- Drives a servo's output wheel; it turns on a fixed pin and carries the wheel that drives it.
- Datum: top of the thrust washer it runs on.
- Pin: hardened, 2.01 mm across.
- Output wheel: 32 teeth, module 0.5, 20°, shifted inward by 0.4 module; 11 mm away, z -0.1 to 3.7.
- Its own wheel: 2 mm thick, z 4.1 to 6.1, to be fixed on so that it can't slip.
- A bush closes the space at z 6.2.
- Load: 0.5 N m at the peak, 157 N along the output teeth, both ways; about 950 rpm. Play on the pin shows at the output, so keep it near 0.01 mm.
- The shop's machines can't finish a hardened bore under 3 mm.
- Quantity: 2,000 a year.

Eleven millimetres at module 0.5 leaves 12 teeth here. They are shifted outward by 0.4 module to avoid undercut and to suit the wheel. Over the 3.7 mm of shared face, 157 / (3.7 × 0.5) × 3 for tooth form is about 250 MPa, reversing. I choose 16MnCr5, hobbed and then case-hardened, for a hard flank over a tough core.

The teeth run the full 6.1 mm, which leaves 0.1 of end play under the bush. Over the top 2 mm they are turned down from 7.4 to 6.4 across. That part presses into a matching toothed hole in the wheel, and the step sets the wheel's height.

The bore is 2.02 mm for 0.01 of play. Hardening and pressing close it slightly, so it is honed by hand at the bench afterwards, with the gear held by its teeth. The wall under the tooth root is 1.56 mm.

The model, in build123d:

```python
"""Third pinion, drawn upside down: z = 0 is the end under the bush, and z = 6.1 the end on the thrust washer."""

import math
from collections import namedtuple
from build123d import *

Gear = namedtuple("Gear", "module teeth shift backlash")
PRESSURE_ANGLE, SHIFT = 20, 0.4
PINION_3 = Gear(0.5, 12, SHIFT, 0.01)
GEAR_BORE = 2.02  # quench and press close it by about 0.007; a wire hone at the assembly bench brings it back to size within 0.005, true to the teeth
GEAR_EDGE = 0.1
WHEEL_3_W, PINION_3_L = 2, 6.1


def tan(angle):
    return math.tan(math.radians(angle))


def polar(r, angle):
    return r * math.cos(math.radians(angle)), r * math.sin(math.radians(angle))


def tip_r(gear):
    return gear.module * (gear.teeth / 2 + 1 + gear.shift)


def root_r(gear):
    return tip_r(gear) - 2.25 * gear.module


def stub_r(pinion):
    """A pinion's teeth are turned down to this where they key into its wheel."""
    return tip_r(pinion) - pinion.module


def key_r(gear):
    """Where the round root ends and the flank begins."""
    return root_r(gear) + 0.45 * gear.module


def base_r(gear):
    return gear.module * gear.teeth / 2 * math.cos(math.radians(PRESSURE_ANGLE))


def half_tooth(gear, r):
    """Half the angle that an involute tooth covers at radius r."""
    involute = lambda a: math.tan(a) - a
    thickness = gear.module * (math.pi / 2 + 2 * gear.shift * tan(PRESSURE_ANGLE)) - gear.backlash
    pressure = math.acos(min(1, base_r(gear) / r))
    return math.degrees(thickness / (gear.module * gear.teeth) + involute(math.radians(PRESSURE_ANGLE)) - involute(pressure))


def toothed(gear):
    """The outline of a gear with round roots, and a tooth on +x."""
    foot, pitch = max(key_r(gear), base_r(gear)), 360 / gear.teeth
    flank = [(r, half_tooth(gear, r)) for r in (foot, (foot + tip_r(gear)) / 2, tip_r(gear))]
    at_foot, at_tip = flank[0][1], flank[-1][1]
    with BuildLine(mode=Mode.PRIVATE) as tooth:
        for side in (-1, 1):
            ThreePointArc(*[polar(r, side * half) for r, half in flank])
        CenterArc((0, 0), tip_r(gear), -at_tip, 2 * at_tip)
        ThreePointArc(polar(foot, at_foot), polar(root_r(gear), pitch / 2), polar(foot, pitch - at_foot))
    with BuildSketch() as outline:
        make_face([edge.rotate(Axis.Z, k * pitch) for k in range(gear.teeth) for edge in tooth.edges()])
    return outline.sketch


def pinion_stub(gear, stub):
    """Half section of a pinion's stub teeth, which begin at z = 0."""
    return [(stub_r(gear) - GEAR_EDGE, 0), (stub_r(gear), GEAR_EDGE), (stub_r(gear), stub)]


gear = PINION_3
length = PINION_3_L
stub = WHEEL_3_W

with BuildPart() as pinion:
    extrude(toothed(gear), length, dir=(0, 0, 1))
    with BuildSketch(Plane.XZ):
        Polygon((GEAR_BORE / 2, 0), *pinion_stub(gear, stub), (tip_r(gear) + 1, stub), (tip_r(gear) + 1, length), (GEAR_BORE / 2, length), align=None)
    revolve(axis=Axis.Z, mode=Mode.INTERSECT)

result = pinion.part
```
